- Links a crank in a robot's calf to the heel, and so tips the foot.
- Both ends carry bought rod ends on ball joints, so the load is purely along the rod.
- The ball centres are 232 mm apart.
- Each rod end's shank ends 36 mm from its ball and has an M8 thread 12 mm deep. A 4 mm thick M8 nut locks it.
- Each end must be adjustable by 2 mm in or out.
- Load, push and pull: a 50 N m drive on a 28 mm crank that is up to 57° off square, 50 / (0.028 × cos 57°) = 3.3 kN.
- Dry indoor use, 800 a year.

Buckling decides this piece. An 8 mm steel rod over 232 mm buckles at π² × 210,000 × 201 / 232² = 7.7 kN, 2.3 times the load. In aluminium the same rod would give way at 2.6 kN. So it is 42CrMo4, turned from 8 mm bright bar and blackened.

The length follows from the ends: 232 − 2 × 36 = 160 mm between the shanks, plus 10 mm screwed into each, makes 180 mm. Each thread is 16 mm long: 10 in the rod end, 4 for the nut and 2 for setting.

A 6.2 mm groove ends each thread. It is the thinnest section and carries 3,300 / 30 = 110 MPa, low for this steel. The middle stays at bar size, and both ends are alike, so the rod can't be fitted the wrong way round.

CAD program (build123d, mm):

```python
"""Long push rod."""

import math
from build123d import *

TRUNK_AXES = {
    "waist": ("pelvis", "torso", (0, 0, 142), (0, 0), "Z", (-230, 90)),
    "neck": ("torso", "head", (-18, 0, 296), (0, 0), "Z", (-35, 35)),
}
HIP_SLANT, ARM_SLANT, TWIST_SLANT = 15, 4, 12
LIMB_AXES = {
    "hip pitch": ("pelvis", "hip barrel", (0, 76, 0), (-HIP_SLANT, 0), "Y", (-180, 140)),
    "hip roll": ("hip barrel", "hip fork", (0, 51, 0), (HIP_SLANT, 0), "X", (-29, 134)),
    "hip yaw": ("hip fork", "thigh", (17, 0, -86), (0, 0), "Z", (-90, 230)),
    "knee": ("thigh", "shin", (-26, 0, -237), (0, 0), "Y", (-30, 137)),
    "ankle pitch": ("shin", "ankle cross", (-27, 0, -363), (0, 0), "Y", (-39, 41)),
    "ankle roll": ("ankle cross", "foot", (0, 0, -15), (0, 0), "X", (-15, 15)),
    "shoulder pitch": ("torso", "shoulder barrel", (-27, 129, 215), (ARM_SLANT, 0), "Y", (-170, 160)),
    "shoulder roll": ("shoulder barrel", "shoulder fork", (0, 65, -25), (0, 0), "X", (-35, 135)),
    "arm yaw": ("shoulder fork", "upper arm", (0, 13, -71), (0, 0), "Z", (-150, 150)),
    "elbow": ("upper arm", "elbow link", (0, 0, -105), (0, 0), "Y", (-126, 42)),
    "forearm twist": ("elbow link", "forearm", (14, 0, -155), (0, -TWIST_SLANT), "Z", (-150, 150)),
}
OFFSET = {name: Vector(axis[2]) for name, axis in (TRUNK_AXES | LIMB_AXES).items()}
LEAD_IN = 0.3
PITCH = {2: 0.4, 3: 0.5, 4: 0.7, 5: 0.8, 6: 1, 8: 1.25}
CLEARANCE = {2: 2.2, 3: 3.4, 4: 4.5, 5: 5.5, 6: 6.6}
SUNK_HEAD = {2: 4.48, 3: 6.72, 4: 8.96, 5: 11.2}  # ISO 10642
PATCH_CORNER = 21
ANKLE_DRIVES = {"upper": (-25.5, 1, -131), "lower": (-6.5, -1, -203)}  # x, side of the output, z
ANKLE_OUTPUT, CRANK, BALL_WIDTH, HEEL_POST = {"upper": 19, "lower": 22.5}, 28, 12, 13.5
ROD_END = 36
ROD_THREAD = 10
PIVOT = 8
ROD_SETTING = 2
THIN_NUT = (13, 4)  # ISO 4035 M8: flats and height
PIVOT_RELIEF = (6.2, 2.5)
X, Y, Z = Vector(1, 0, 0), Vector(0, 1, 0), Vector(0, 0, 1)
CUT = Mode.SUBTRACT


def both_sides(points):
    """A closed outline from its half, mirrored in the first coordinate."""
    return [*points, *((-u, v) for u, v in reversed(points))]


def outline(points, plane=Plane.XY, radius=0):
    """A polygon on the plane, facing as the plane does, with rounded corners."""
    turn = sum(a[0] * b[1] - a[1] * b[0] for a, b in zip(points, [*points[1:], points[0]]))
    face = Face(Wire.make_polygon(points if turn > 0 else points[::-1]))
    return plane * (face.fillet_2d(radius, face.vertices()) if radius else face)


def top_view(points, z0, z1, radius=0):
    """An outline in (x, y), extruded from z0 to z1."""
    return Solid.extrude(outline(points, Plane.XY.offset(z0), radius), Z * (z1 - z0))


def block(x0, x1, y0, y1, z0, z1):
    return Solid.make_box(abs(x1 - x0), abs(y1 - y0), abs(z1 - z0), Plane((min(x0, x1), min(y0, y1), min(z0, z1))))


def lathe_profile(outside, inside=(), lead_in=LEAD_IN):
    """The half section (r, z) of a round piece. Both lists hold (diameter, z) from the top down; outer corners are chamfered."""
    ring = [Vector(d / 2, z) for d, z in (*outside, *reversed(inside or [(0, outside[0][1]), (0, outside[-1][1])]))]
    points = []
    for before, corner, after in zip(ring[-1:] + ring, ring, ring[1:] + ring[:1]):
        a, b = corner - before, after - corner
        sharp = corner.X > 0 and a.normalized().cross(b.normalized()).Z < -0.95 and min(a.length, b.length) > 2.4 * lead_in
        points += [corner - a.normalized() * lead_in, corner + b.normalized() * lead_in] if sharp and lead_in else [corner]
    return [(p.X, p.Y) for p in points]


def steps(top, *lengths):
    """(diameter, z) corners of a stepped shaft or bore; each step is its diameter and the z where it ends."""
    starts = [top, *(z for _, z in lengths)]
    return [corner for (d, z), start in zip(lengths, starts) for corner in ((d, start), (d, z))]


def half_section(profile):
    return outline(profile, Plane.XZ)


def facing(origin, way, up=None):
    """A plane at the origin that looks along the way, with its y toward up."""
    return Plane(origin, x_dir=Vector(up).cross(Vector(way)), z_dir=way) if up else Plane(origin, z_dir=way)


def on(plane, x=0, y=0, z=0, flip=False):
    """The plane moved in its own coordinates, and turned over about its y if flipped."""
    way = -1 if flip else 1
    return Plane(plane.from_local_coords((x, y, z)), x_dir=plane.x_dir * way, z_dir=plane.z_dir * way)


def drilled_depth(cut):
    """How deep the drill's full diameter goes under a thread or a reamed hole."""
    return cut.depth + (2 * PITCH[cut.d] if cut.kind == "tap" else 0.8)


def cutter(cut):
    """The room that a machined feature leaves."""
    kind, at, d, depth, above, length = cut
    r, top = d / 2, above + 0.01
    if kind == "slot":
        edges = [Edge.make_line((r, 0), (r, length)), Edge.make_three_point_arc((r, length), (0, length + r), (-r, length)),
                 Edge.make_line((-r, length), (-r, 0)), Edge.make_three_point_arc((-r, 0), (0, -r), (r, 0))]
        return on(at, z=-depth) * Solid.extrude(Face(Wire(edges)), Z * (depth + top))
    if kind == "flank":
        return at * block(-length / 2, length / 2, -d, 0, -depth, top)
    if kind == "recess":
        return on(at, z=-depth) * top_view(both_sides([(r, length / 2), (r, -length / 2)]), 0, depth + top, PATCH_CORNER)
    if kind == "sunk":
        head, shank = SUNK_HEAD[d] / 2, CLEARANCE[d] / 2
        wall = [(head + top, top), (shank, shank - head), (shank, -depth), (0, -depth)]
    elif kind in ("tap", "ream"):
        core, floor = (d - (PITCH[d] if kind == "tap" else 0.2)) / 2, -drilled_depth(cut)
        wall = [(r, top), (r, -depth), (core, -depth), (core, floor), (0, floor - core * math.tan(math.radians(20)))]
    elif kind == "seat" and not above:
        wall = [(r + LEAD_IN + top, top), (r, -LEAD_IN), (r, -depth), (0, -depth)]
    else:
        wall = [(r, top), (r, -depth), (0, -depth)]
    return at * Solid.revolve(half_section([(0, top), *wall]), 360, Axis.Z)


def machine(cuts):
    """Takes the features out of the part that is being built, kind by kind."""
    for kind in dict.fromkeys(cut.kind for cut in cuts):
        add([cutter(cut) for cut in cuts if cut.kind == kind], mode=CUT)


def ankle_housing(drive):
    x, way, z = ANKLE_DRIVES[drive]
    return facing((x, way * ANKLE_OUTPUT[drive], z), Y * way, -X)


def crank_ball(drive):
    """The middle of the rod's upper end in the shin, with the sole square to it."""
    return on(ankle_housing(drive), 0, CRANK, 6 + BALL_WIDTH / 2).origin


def heel_ball(drive):
    return Vector(-CRANK, ANKLE_DRIVES[drive][1] * (HEEL_POST + BALL_WIDTH / 2), -OFFSET["ankle roll"].Z)


def rod_length(drive):
    return round((crank_ball(drive) - OFFSET["ankle pitch"] - OFFSET["ankle roll"] - heel_ball(drive)).length)


def push_rod_profile(drive):
    """Threaded at both ends. Its length is set in a jig, by half turns, and two jam nuts lock the eyes in line."""
    (relief, width), shank = PIVOT_RELIEF, rod_length(drive) / 2 - ROD_END
    run_out = shank - THIN_NUT[1] - ROD_SETTING
    half = [*steps(shank + ROD_THREAD, (PIVOT, run_out), (relief, run_out - width)), (PIVOT, run_out - width)]
    return lathe_profile([*half, *((d, -z) for d, z in reversed(half))])


drive = "upper"
profile = push_rod_profile(drive)
cuts = ()

with BuildPart() as part:
    revolve(half_section(profile), Axis.Z)
    machine(cuts)

result = part.part
```
